Needed: a small spring-loaded bolt that keeps a drone's arm lever from opening by accident. The lever snaps shut past it, and a thumb draws it back to open. Datum: the front face of the block that houses it, on the bore's axis.

- The bore is 6 mm across and 26 mm deep.
- The bolt stands 5.5 mm out of the face when shut and draws back 6 mm.
- A slot 3.2 mm wide in the block's side runs from 3 to 12 mm behind the face. An M3 screw through it serves as thumb knob and as both stops.
- The spring behind the bolt is 5.4 mm across and needs 12.5 mm when shut. It presses with 2 to 4 N.
- The lever's tip comes from the slot's side and ends 2 mm in front of the face.
- A hand that pulls on the locked lever may load the bolt with 100 N.
- Rain, dust, pesticide.
- 80,000 a year.

A round pin with one cross thread is bar work, so the bolt is turned. Stainless 303 cuts freely and stands the wet.

The diameter is 5.94 mm, which leaves 0.06 mm in the bore. The length follows from the room: 26 mm of bore plus 5.5 mm outside, less 12.5 mm for the spring, gives 19 mm. With 13.5 mm still in the bore when shut, it doesn't tilt and jam.

The lever's tip overlaps the bolt by 3.5 mm. The nose therefore has a bevel 3.5 mm long and 5.2 mm across, on the side that the tip comes from, which turns the tip's push into a backward one. The other side stays round and square to the lever, so a pull on the lever can't drive the bolt back. At 100 N it bends with about 18 MPa at the block's face and about 42 MPa at the cross thread, its weakest section; 303 yields at about 200 MPa.

The M3 thread goes right through, 10 mm from the nose. The screw then stands 4.5 mm behind the face when shut, against the slot's front end.

CAD program (OpenSCAD, mm):

```openscad
// Catch bolt. The origin is the middle of its nose, 5.5 mm in front of the block's face when shut.
// z runs back into the bore; the lever's tip comes from -y.

$fn = 96;

CATCH_D = 6;
BOLT_LENGTH = 19;
BOLT_BEVEL = [3.5, 5.2];  // along and across the bolt, on the side that the lever comes from
KNOB_AT = 10;
BOLT_R = CATCH_D / 2 - 0.03;
eps = 0.01;

module catch_bolt() {
    side = -CATCH_D / 2;
    difference() {
        cylinder(r = BOLT_R, h = BOLT_LENGTH);

        // bevel on the nose
        rotate([90, 0, 90])
            linear_extrude(2 * CATCH_D, center = true)
                polygon([
                    [side, -eps],
                    [side + BOLT_BEVEL[1], -eps],
                    [side + BOLT_BEVEL[1], 0],
                    [side, BOLT_BEVEL[0]]
                ]);

        // cross hole for the knob
        translate([0, -CATCH_D, KNOB_AT])
            rotate([-90, 0, 0])
                cylinder(d = 3, h = 2 * CATCH_D);
    }
}

catch_bolt();
```
